A wheel hub turns on two bearings. This part carries the outer one, and it also steadies the free ends of three gear pins.

Datum: the plane where it rests on three 13 mm pillars; lengths run outward.
- Pillars: M6 screws on a 32 mm radius, put in from outside. Pins: 8 mm, on a 24 mm radius midway between the pillars, reaching 5 mm.
- Ring gear teeth turn around it, 84.3 mm across their tips.
- The turning hub's back face is at 8.5 mm, with a 31 mm bore through it.
- Outer bearing: bore 15 mm, 11 mm wide, from 23.5 mm. Its inner ring is clamped by an M8 bolt and a 21 mm washer.
- Load: 820 N across the bearing.
- 600 pieces a year.

A disc with a journal, all on one axis, is turned in one piece from 42CrMo4. A pressed-in journal would add a joint just where the bending is greatest.

The disc is 80 mm across, 2 mm clear of the ring's teeth, and 5.5 mm thick, which leaves 3 mm to the turning hub. The M6 heads must not use up that gap, so they are countersunk flush. Three 8 mm holes take the pins.

The journal leaves the disc at 20.5 mm diameter with a 3 mm radius. There 820 N x 23.5 mm gives 19 N m, or 23 MPa. It steps down to 15 mm at the bearing, and the step supports the inner ring. The end stops 0.3 mm short of the bearing's outer face, so that the washer clamps the ring and not the axle. The M8 thread is 18 mm deep.

The part in CadQuery (millimetres):

```python
"""Stub axle. The plane that rests on the pillars is at z = 48.5, and z runs outward."""

import cadquery as cq

MODULE = 0.8
SUN_TEETH = 12
PLANET_TEETH = 48
PLANET_R = MODULE * (SUN_TEETH + PLANET_TEETH) / 2
B608 = (8, 22, 7)
B6202 = (15, 35, 11)
PLANET_ANGLES = (0, 120, 240)
PILLAR_R = 32
PILLAR_ANGLES = (60, 180, 300)
CARRIER_D, CARRIER_Z = 80, (48.5, 54)
HUB_BEARING = 72
REAR_HUB_END = 83
CLEAR = {3: 3.4, 4: 4.5, 5: 5.5, 6: 6.6, 8: 9}  # ISO 273 clearance holes
SUNK_HEAD = 2.24  # ISO 10642 head, in diameters

STUB_END, STUB_THREAD = REAR_HUB_END - 0.3, 18

axle = (
    cq.Workplane("XZ")
    .moveTo(0, STUB_END)
    .lineTo(B6202[0] / 2, STUB_END)
    .lineTo(B6202[0] / 2, HUB_BEARING + 0.4)
    .tangentArcPoint((0.4, -0.4))
    .lineTo(20.5 / 2, HUB_BEARING)
    .lineTo(20.5 / 2, CARRIER_Z[1] + 3)
    .tangentArcPoint((3, -3))
    .lineTo(CARRIER_D / 2, CARRIER_Z[1])
    .lineTo(CARRIER_D / 2, CARRIER_Z[0])
    .lineTo(0, CARRIER_Z[0])
    .close()
    .revolve(360, (0, 0, 0), (0, 1, 0))
)
axle = axle.faces(">Z").edges().chamfer(0.5)
axle = axle.edges("%CIRCLE").edges(cq.selectors.RadiusNthSelector(-1)).chamfer(0.5)

axle = (
    axle.copyWorkplane(cq.Workplane("XY", origin=(0, 0, STUB_END)))
    .hole(8, STUB_THREAD)  # M8
)
axle = (
    axle.copyWorkplane(cq.Workplane("XY", origin=(0, 0, CARRIER_Z[1])))
    .polarArray(PLANET_R, PLANET_ANGLES[0], 360, len(PLANET_ANGLES))
    .hole(B608[0])
)
axle = (
    axle.copyWorkplane(cq.Workplane("XY", origin=(0, 0, CARRIER_Z[1])))
    .polarArray(PILLAR_R, PILLAR_ANGLES[0], 360, len(PILLAR_ANGLES))
    .cskHole(CLEAR[6], 6 * SUNK_HEAD, 90)
)

result = axle
```
